Low on the left wall of the cab, a 1/14 scale dumper should show a vent panel with two upright openings. It is for looks: the 1.2 mm steel wall behind it is closed.

The wall has four M2 threads at x ±10, z ±6 mm from the datum, which is their common centre. M2 × 3 screws with 4 mm heads fit them. Forward, a door hinge begins at x 14.7; to the rear, the wall starts to bend at x -15.6. Below, the wall ends at z -14, and a window's screw lug comes down to z 22.5. Hands and wet sand will touch it. We need 200 a year.

As a raised plate the vent reads as a separate panel, so thin sheet is enough: 0.61 mm steel, laser-cut, tumbled to round the edges that hands touch, and painted. It leaves the M2 × 3 screws the full thickness of the wall to grip.

The plate is 26 × 18 mm with 1.5 mm corners. That puts 1 mm of metal outside each screw head and stops 1.7 mm short of the hinge.

The two openings are 5 × 8.5 mm, side by side with a 2 mm bar between them. They also keep 2 mm from the screw heads in x. The closed wall shows through them as a dark recess, so no grille or mesh is needed behind.

The model, in build123d:

```python
"""Cab vent. x forward, y left, z up, in the dumper's coordinates: the centre of the four threads is at x 119, z 135.5, and the wall's outer face at y 83."""

import math
from build123d import *

T06 = 0.61
CLEAR = {1.6: 1.9, 2: 2.3, 2.5: 2.9, 3: 3.4}
BODY_Y = 83
CAB_VENT_SCREWS = [(x, z) for x in (109, 129) for z in (129.5, 141.5)]


def outline(points, radius=0):
    """A face from corners (x, y) or (x, y, radius); ("arc", x, y) lies on an arc between its neighbours."""
    xy = [Vector(*p[1:]) if p[0] == "arc" else Vector(*p[:2]) for p in points]
    path = []
    for i, p in enumerate(points):
        r = 0 if p[0] == "arc" else p[2] if len(p) == 3 else radius
        if not r:
            path.append((xy[i], p[0] == "arc"))
            continue
        a, b = (xy[i - 1] - xy[i]).normalized(), (xy[(i + 1) % len(xy)] - xy[i]).normalized()
        half = math.acos(a.dot(b)) / 2
        back, cut = r / math.tan(half), r / math.sin(half) - r
        path += [(xy[i] + a * back, False), (xy[i] + (a + b).normalized() * cut, True), (xy[i] + b * back, False)]
    edges = []
    for i, (p, on_arc) in enumerate(path):
        q, next_on_arc = path[(i + 1) % len(path)]
        if on_arc:
            edges.append(Edge.make_three_point_arc(path[i - 1][0], p, q))
        elif not next_on_arc and (q - p).length > 1e-6:
            edges.append(Edge.make_line(p, q))
    face = Face(Wire(edges))
    return face if face.normal_at().Z > 0 else -face


def rect(x0, x1, y0, y1, radius=0):
    return outline([(x0, y0), (x1, y0), (x1, y1), (x0, y1)], radius)


def pad(centre, w, h, radius=0):
    return rect(centre[0] - w / 2, centre[0] + w / 2, centre[1] - h / 2, centre[1] + h / 2, radius)


def disc(centre, d):
    return Face(Wire.make_circle(d / 2, Plane((*centre, 0))))


def side_plane(y):
    """Sketch in x and z; its normal is -y."""
    return Plane.XZ.offset(-y)


def boss(plane, faces, height):
    extrude([plane * f for f in (faces if isinstance(faces, list) else [faces])], height, dir=plane.z_dir)


def pocket(plane, faces, depth, both=False):
    extrude([plane * f for f in (faces if isinstance(faces, list) else [faces])], depth, dir=-plane.z_dir, both=both, mode=Mode.SUBTRACT)


def cut_out(plane, faces, reach=8):
    pocket(plane, faces, reach, both=True)


def holes(plane, points, d, reach=8):
    cut_out(plane, [disc(p, d) for p in points], reach)


face = side_plane(BODY_Y + T06)
with BuildPart() as vent:
    boss(face, rect(106, 132, 126.5, 144.5, 1.5), T06)
    cut_out(face, [pad((x, 135.5), 5, 8.5, 0.5) for x in (115.5, 122.5)])
    holes(face, CAB_VENT_SCREWS, CLEAR[2])

result = vent.part
```
